A light wall panel is lifted out by hand, and this strip edges it along the top and bottom. The sheet is 6 mm twin-wall polycarbonate, 1,089 mm wide, with upright flutes that lie open at these edges. The same section borders its sides, and the finished panel is 1,092 mm wide.

Sizes are from the frame's sill and outer face. The panel stands on the sill. Foam presses on its outer side at 14.5 mm from the face, on a lip that rises 11 mm. Catches press on its inner side, which must lie at 30 mm, and also reach 11 mm up. 

Foam and air come to about 10 N a catch, with catches 410 mm apart. The panel weighs 1.6 kg, and fingers need a hold on it from the inner side. Air is 5 to 46 °C. 4,000 a year.

The strip has to close the flutes, fill the depth between foam and catches, and give a finger hold. One extruded section does all three. It is clear polycarbonate, so it grows with the sheet and lets light through.

A groove 6.5 mm wide takes the 6 mm sheet with room for silicone and covers 14.5 mm of it. Behind the groove a closed box fills the depth out to 30 mm. It gives the catches a flat face and stiffens the edge between them. The strip is 16 mm high, 5 mm more than the lip and the catches' reach.

From its inner edge a fin 12 mm long stands toward the aisle, beyond the catches, as the grip. Walls are 1.5 mm throughout. Edges are rounded by 0.5 mm except at the floors of the groove and the box; the groove's stays square for the sheet.

Both ends are mitred at 45°, so the ring closes at the corners.

CAD program (FreeCAD, mm):

```python
"""Side edge trim."""

import FreeCAD as App
import Part
from FreeCAD import Vector

LENGTH = 2438
FACE, DEPTH = 72, 30
EDGE_R = 0.5
LIP, REBATE = 11, 11  # the glazing lip's depth, and its height over the sill
SILL = FACE - REBATE
SHEET = 2
SIDE = LENGTH / 2 - SHEET  # the frame's length: half the wall's, less room for the bend of an aluminium corner cover (SHEET is that cover's thickness and inner radius, not the glazing)
FOAM_SQUEEZED = 3.5
TRIM_H, TRIM_WALL, TRIM_GROOVE, TRIM_GRIP = 16, 1.5, 6.5, 12  # shuts the flutes, covers two ribs where it borders the panel's sides, and stands a little past the lip
TRIM_DEPTH = LIP + FOAM_SQUEEZED
GLAZING_PLAY = 3  # room for heat, in height and in width
SIDE_GLAZING_W = SIDE - 2 * SILL - GLAZING_PLAY


def polygon_face(points):
    return Part.Face(Part.makePolygon(points + points[:1]))


def trim_section():
    """A groove for the panel's edge, a box for the catches to bear on, and a grip; y is the frame's depth, z the height."""
    groove = TRIM_DEPTH + TRIM_WALL
    outline = polygon_face([
        Vector(0, y, z)
        for y, z in [
            (TRIM_DEPTH, 0),
            (DEPTH, 0),
            (DEPTH, TRIM_H - TRIM_WALL),
            (DEPTH + TRIM_GRIP, TRIM_H - TRIM_WALL),
            (DEPTH + TRIM_GRIP, TRIM_H),
            (groove + TRIM_GROOVE, TRIM_H),
            (groove + TRIM_GROOVE, TRIM_WALL),
            (groove, TRIM_WALL),
            (groove, TRIM_H),
            (TRIM_DEPTH, TRIM_H),
        ]
    ])
    y0, y1 = groove + TRIM_GROOVE + TRIM_WALL, DEPTH - TRIM_WALL
    z0, z1 = TRIM_WALL, TRIM_H - TRIM_WALL
    hollow = polygon_face([
        Vector(0, y0, z0),
        Vector(0, y1, z0),
        Vector(0, y1, z1),
        Vector(0, y0, z1),
    ])
    return outline.cut(hollow).Faces[0]


def cut_length(section, length):
    """A length of profile along x, about its middle."""
    return section.translated(Vector(-length / 2, 0, 0)).extrude(Vector(length, 0, 0))


length = SIDE_GLAZING_W

stock = cut_length(trim_section(), length)
edges = [
    e for e in stock.Edges
    if e.BoundBox.XLength > length / 2
    and abs(e.CenterOfMass.z - TRIM_WALL) > EDGE_R  # the groove's floor stays square
]
stock = stock.makeFillet(EDGE_R, edges)

# both ends mitred at 45 degrees, longest at the bottom
mitres = polygon_face([
    Vector(-length / 2 - TRIM_H, 0, -TRIM_H),
    Vector(length / 2 + TRIM_H, 0, -TRIM_H),
    Vector(length / 2 - 2 * TRIM_H, 0, 2 * TRIM_H),
    Vector(-length / 2 + 2 * TRIM_H, 0, 2 * TRIM_H),
]).extrude(Vector(0, 2 * DEPTH, 0))

result = stock.common(mitres)
Part.show(result)
```
